- Keeps scraps of carton out of the suction hose of a vacuum gripper. Fine dust may pass, as the blower has its own filter.
- Drops into a round recess in the housing, 40.4 mm across and 0.6 deep, over a 32 mm air opening on the same centre.
- A flat flange with a 26 mm bore closes the recess from above and keeps the screen in.
- Air flow is up to 710 litres a minute, from -10 to 60 C.
- 800 are needed a year.

The recess leaves room for thin sheet only, so this is a flat disc, 40 mm across and 0.5 thick, laser-cut from 304 stainless and tumbled. It lies loose with 0.2 mm of play all round and 0.1 in height, and needs no fastening.

Nine parallel slots, 2 mm wide at 3 mm pitch, leave bars of 1 mm. Inside the flange's 26 mm bore they keep about 360 of 531 mm2 open, roughly two thirds. Slots give more open area than round holes with the same bars. They get shorter toward the edge to follow the 32 mm opening, so a solid rim of at least 4 mm rests on the housing.

The part in CadQuery (millimetres):

```python
"""Inlet screen. A coarse strainer between chamber and hose. Dust passes it, to the filter ahead of the blower."""

import math
import cadquery as cq

inlet_d = 32
screen_d = 40
screen_t = 0.5
screen_slot = 2
screen_pitch = 3
spigot_bore = 26

reach = int(spigot_bore / 2 / screen_pitch)
screen = cq.Workplane("XY").circle(screen_d / 2).extrude(screen_t)
for y in (i * screen_pitch for i in range(-reach, reach + 1)):
    slot_length = round(math.sqrt(inlet_d**2 - 4 * y**2)) - screen_slot
    screen = screen.cut(
        cq.Workplane("XY").center(0, y).slot2D(slot_length, screen_slot).extrude(screen_t)
    )

result = screen
```
